Over a paint robot's elbow a housing encloses the wrist motors and joins the arm to its pivot. Datum: elbow axis, x forward, z up.

- Pivot: a fork with bosses 144 mm apart and ends of 46 mm radius; two taper bearings, 47 mm outside, 15 mm wide, inner faces at y = ±39, each with a 7 mm seal outside.
- Link: its fork bolts on at x = −175, z = 30, foot 44 × 86 mm, load 19.5 kN. Folded, the link runs forward from (−175, −8), 26° below level.
- Motors, 60 mm square: two at y = ±35, z = 95, x = −42 to 103; one at z = 170, x = 70 to 215, its gearbox in front.
- The front arm bolts on at x = 298. It carries the motors on mounts 132 mm wide, from z = 63 to 203, which enter with it; two screws in M16 sleeves in the left wall, at x = 127, z = 90 and 124, steady them.
- Roof: a paint regulator on two M6 screws at x = −2 and 66, y = −42; two hose clamps, at x = −78, y = 46 and x = 286, y = 34, each on two M4 screws 34 mm apart.
- Left wall: a hatch for greasing the wrist's ball screws, x = 141 to 215, z = 64 to 193, on two M5 screws.

Cables enter from below. The room is filled with air against solvent vapour, so it must be tight. 300 a year.

A tight, light box with a bearing hub calls for a casting: A356, sand-cast on its side round two cores, with 1° of draft and walls of 5 mm, or 7 mm in the keel.

The motors set the box. It is 164 mm wide and runs from z = 55 to 217, which leaves 4 mm under the lower pair, where the draft lifts the floor by 1 mm, and 12 mm over the upper motor. Its floor at 55 passes the fork's ends by 9 mm.

A keel, 124 mm wide, drops between the fork's bosses with 10 mm a side. Its underside slopes at 30°, so the folded link fits beneath. Seats of 46.97 mm, bored in from either side to shoulders at y = ±39, take bearings and seals.

Two 10 mm dowel holes at the tail take the link's load: 19.5 kN / 157 mm² = 124 MPa in the pins. An opening of 132 × 136 mm at the back gives access to the plugs, and a threaded hole in the keel takes the cable gland.

Nine more threaded holes run right through into the room: four M4 for the hose clamps, two M16 for the steadying screws' sleeves, and one M14 and two M6 in the right wall for screw plugs. With dry threads the box would leak there, so the clamps' screws, the sleeves and the plugs are set in thread sealant. The steadying screws pass loosely through their sleeves, so they are bedded in sealant under their heads. Whoever takes one of these out renews its sealant. The hatch's screws come out at every greasing, so their two M5 holes are blind instead: 11 mm deep, in bosses of 14 mm.

CAD program (CadQuery, mm):

```python
"""Rear housing."""

import math

import cadquery as cq

TAIL = (-175, -8)  # x and z of the link's pin, from the elbow
DRAFT = 1
PRESS = 0.02
PLUG = 14


def grid(us, vs):
    return [(u, v) for u in us for v in vs]


def both(v):
    return (-v, v)


GLAND = 36
ELBOW_BEARING = (25, 47, 15)  # taper roller 32005
ELBOW_HUB, ELBOW_BORE, CUP_Y = 62, 40, 39
CUP_SEAT_D = ELBOW_BEARING[1] - 0.03  # P7
HOUSE_HALF, HOUSE_BOTTOM, HOUSE_TOP, HOUSE_WALL, JOINT_X = 82, 55, 217, 5, 298
BACK_SLANT, BACK_X = math.radians(15), -178
BACK_FACE = cq.Plane(
    origin=(BACK_X, 0, (HOUSE_BOTTOM + HOUSE_TOP) / 2),
    xDir=(0, -1, 0),
    normal=(-math.cos(BACK_SLANT), 0, math.sin(BACK_SLANT)),
)
JOINT_FACE = cq.Plane(origin=(JOINT_X, 0, 0), xDir=(0, 1, 0), normal=(1, 0, 0))
RIGHT_FACE = cq.Plane(origin=(0, -HOUSE_HALF, 0), xDir=(1, 0, 0), normal=(0, -1, 0))
LEFT_FACE = cq.Plane(origin=(0, HOUSE_HALF, 0), xDir=(1, 0, 0), normal=(0, -1, 0))  # looks into the house
BACK_MOUTH = (132, 136)
BACK_HOLES = grid(both(73), (-66, 0, 66))
KEEL_HALF, KEEL_DROP, TAIL_Z = 62, 50, 30
TAIL_FACE = cq.Plane(origin=(0, 0, TAIL_Z), xDir=(1, 0, 0), normal=(0, 0, 1))  # looks into the keel
KEEL_GLAND = (
    cq.Location((0, 0, 0), (0, 1, 0), 29.7)
    * cq.Location((-100, 0, -47), (1, 0, 0), -DRAFT)
    * cq.Location((0, -35, 0))
)
TAIL_HOLES, TAIL_DOWELS = grid((TAIL[0] - 14, TAIL[0] + 14), both(34)), grid(TAIL[:1], both(34))
HOUSE_EARTH, EARTH_DEPTH = (57, 30), 16  # on the back face, and below it
SYNC_PAD = (both(28), (HOUSE_BOTTOM + 10, HOUSE_BOTTOM + 31))
JOINT_HOLES = grid(both(75), (74, 102, 162, 190))
JOINT_DOWELS = grid(both(75), (132,))
HATCH_X = 178
HATCH_HOLES = grid((HATCH_X - 29, HATCH_X + 29), (150,))
STEADY_SCREWS, STEADY_D = grid((127,), (90, 124)), 16
HOUSE_PLUG, *SIDE_PLUGS = [(150, 196), (145, 130), (145, 93)]
PAINT_VALVE_AT = cq.Location((0, 0, HOUSE_TOP), (1, 0, 0), DRAFT) * cq.Location((32, -42, 0))
PAINT_VALVE_HOLES = grid(both(34), (0,))
CLAMP_HOLES = grid((0,), both(17))
TOP_CLAMPS = [
    cq.Location((0, 0, HOUSE_TOP), (1, 0, 0), -DRAFT) * cq.Location((x, y, 0), (0, 0, 1), turn)
    for x, y, turn in ((-78, 46, -25), (286, 34, -10))
]
BULKHEAD_HALF = 66
FRONT_MOUTH = (both(BULKHEAD_HALF + 2), (HOUSE_BOTTOM + 6.5, 206))
HATCH_WINDOW = ((HATCH_X - 19, HATCH_X + 19), (80, 172))


def drill(plane, points, d, depth):
    """Cutters for holes at points of a plane; depth runs along its normal."""
    return cq.Workplane(plane).pushPoints(points).circle(d / 2).extrude(depth)


def outline(corners):
    """A sketch through corners (u, v) or (u, v, radius)."""
    points = [c[:2] for c in corners]
    sketch = cq.Sketch().polygon(points + points[:1])
    for u, v, radius in (c for c in corners if len(c) == 3):
        sketch = sketch.reset().vertices(cq.selectors.NearestToPointSelector((u, v, 0))).fillet(radius)
    return sketch.reset()


def oblong(us, vs, radius):
    return (
        cq.Sketch()
        .push([(sum(us) / 2, sum(vs) / 2)])
        .rect(us[1] - us[0], vs[1] - vs[0])
        .reset()
        .vertices()
        .fillet(radius)
        .reset()
    )


def drafted(sketch, half):
    """Extrudes a sketch to both sides of the middle plane, with draft."""
    return cq.Workplane("XZ").placeSketch(sketch).extrude(half, taper=DRAFT).mirror("XZ", union=True)


def turned(corners):
    """Revolves corners (diameter, y) and their mirror image about the elbow's axis."""
    points = [(d / 2, y) for d, y in corners]
    points = points + [(r, -y) for r, y in points[::-1]]
    return cq.Workplane("XY").polyline(points).close().revolve(360, (0, 0, 0), (0, 1, 0))


def behind(offset):
    """All that lies behind the back face."""
    return cq.Workplane(BACK_FACE).workplane(offset=offset).rect(500, 500).extrude(200)


def keel_outline(inset):
    """The keel's back slopes at 30 degrees, and the tail fork sits under its end."""
    seat = TAIL_Z + (21 if inset else -2.5)
    return outline([
        (225 - 2 * inset, 62),
        (225 - 2 * inset, 80),
        (-198 + inset, 80),
        (-198 + inset, seat, 4),
        (-143 + 1.2 * inset, seat, 4),
        *([(-134, TAIL_Z + 1, 4)] if inset else []),
        (0, -KEEL_DROP - 4 + 1.15 * inset, 46 - inset),
    ])


def house_outside():
    pad = (
        cq.Workplane(cq.Plane(origin=(0, HOUSE_HALF, 0), xDir=(-1, 0, 0), normal=(0, 1, 0)))
        .placeSketch(oblong(*SYNC_PAD, 2))
        .extrude(1.5, taper=20)
    )
    return (
        drafted(oblong((-260, JOINT_X + 40), (HOUSE_BOTTOM, HOUSE_TOP), 12), HOUSE_HALF)
        .faces("<Y or >Y")
        .edges()
        .fillet(8)
        .union(drafted(keel_outline(0), KEEL_HALF))
        .union(pad)
        .cut(behind(0))
        .cut(cq.Workplane(JOINT_FACE).rect(600, 600).extrude(100))
    )


def house_room():
    inner = HOUSE_HALF - HOUSE_WALL
    room = (
        drafted(oblong((-260, JOINT_X - 20), (HOUSE_BOTTOM + HOUSE_WALL, HOUSE_TOP - HOUSE_WALL), 8), inner)
        .faces("<Y or >Y")
        .edges()
        .fillet(4)
        .union(drafted(keel_outline(7), KEEL_HALF - 7))
        .cut(behind(-17))
        .cut(turned([(0, KEEL_HALF), (ELBOW_HUB, KEEL_HALF), (ELBOW_HUB, CUP_Y - 4), (ELBOW_HUB - 10, CUP_Y - 14)]))
    )
    for points, d in ((STEADY_SCREWS, STEADY_D + 10), (HATCH_HOLES, 16)):
        for x, z in points:
            room = room.cut(cq.Workplane(obj=cq.Solid.makeCone(
                d / 2, d / 2 + 3, HOUSE_HALF - BULKHEAD_HALF - 2,
                cq.Vector(x, BULKHEAD_HALF + 2, z), cq.Vector(0, 1, 0),
            )))
    for u, v in PAINT_VALVE_HOLES:
        boss = cq.Solid.makeCone(7, 10, 20, cq.Vector(0, 0, -20), cq.Vector(0, 0, 1))
        room = room.cut(cq.Workplane(obj=boss.moved(PAINT_VALVE_AT * cq.Location((u, v, 0)))))

    u, v = HOUSE_EARTH
    back_mouth = (
        cq.Workplane(BACK_FACE)
        .placeSketch(oblong(both(BACK_MOUTH[0] / 2), both(BACK_MOUTH[1] / 2), 10))
        .extrude(18, both=True)
    )
    earth_boss = (
        cq.Workplane(BACK_FACE)
        .workplane(offset=-EARTH_DEPTH)
        .placeSketch(oblong((u - 9, u + 24), (v - 9, v + 9), 4))
        .extrude(-10)
    )
    front_mouth = cq.Workplane(JOINT_FACE).placeSketch(oblong(*FRONT_MOUTH, 6)).extrude(26, both=True)
    return room.union(back_mouth).cut(earth_boss).union(front_mouth)


tail_seat = cq.Workplane("XY").box(TAIL[0] + 24 + 210, 2 * (KEEL_HALF + 1), 5, centered=(False, True, False))

house = (
    house_outside()
    .cut(tail_seat.translate((-210, 0, TAIL_Z - 5)))
    .cut(house_room())
    .cut(turned([
        (0, KEEL_HALF),
        (CUP_SEAT_D + 2, KEEL_HALF),
        (CUP_SEAT_D, KEEL_HALF - 1),
        (CUP_SEAT_D, CUP_Y),
        (ELBOW_BORE, CUP_Y),
    ]))
    .cut(drill(BACK_FACE, BACK_HOLES, 5, -12))
    .cut(drill(JOINT_FACE, JOINT_HOLES, 6, -13))
    .cut(drill(JOINT_FACE, JOINT_DOWELS, 5 - PRESS, -11))
    .cut(drill(TAIL_FACE, TAIL_HOLES, 8, 14))
    .cut(drill(TAIL_FACE, TAIL_DOWELS, 10 - PRESS, 13))
    .cut(drill(LEFT_FACE, STEADY_SCREWS, STEADY_D, 15))  # through, like the holes of plugs and clamps: all are set in thread sealant
    .cut(drill(RIGHT_FACE, [HOUSE_PLUG], PLUG, -HOUSE_WALL - 1))
    .cut(drill(RIGHT_FACE, SIDE_PLUGS, 6, -HOUSE_WALL - 1))
    .cut(drill(LEFT_FACE, HATCH_HOLES, 5, 11))  # blind, to keep the room tight
    .cut(cq.Workplane(LEFT_FACE).placeSketch(oblong(*HATCH_WINDOW, 12)).extrude(15))
    .cut(drill(cq.Plane(PAINT_VALVE_AT), PAINT_VALVE_HOLES, 6, -13))
    .cut(drill(cq.Plane(KEEL_GLAND), [(0, 0)], GLAND, 12))
    .cut(cq.Workplane(BACK_FACE).workplane(offset=-EARTH_DEPTH).pushPoints([HOUSE_EARTH]).circle(3).extrude(-10))
)
for at in TOP_CLAMPS:
    house = house.cut(drill(cq.Plane(at), CLAMP_HOLES, 4, -12))

result = house
```
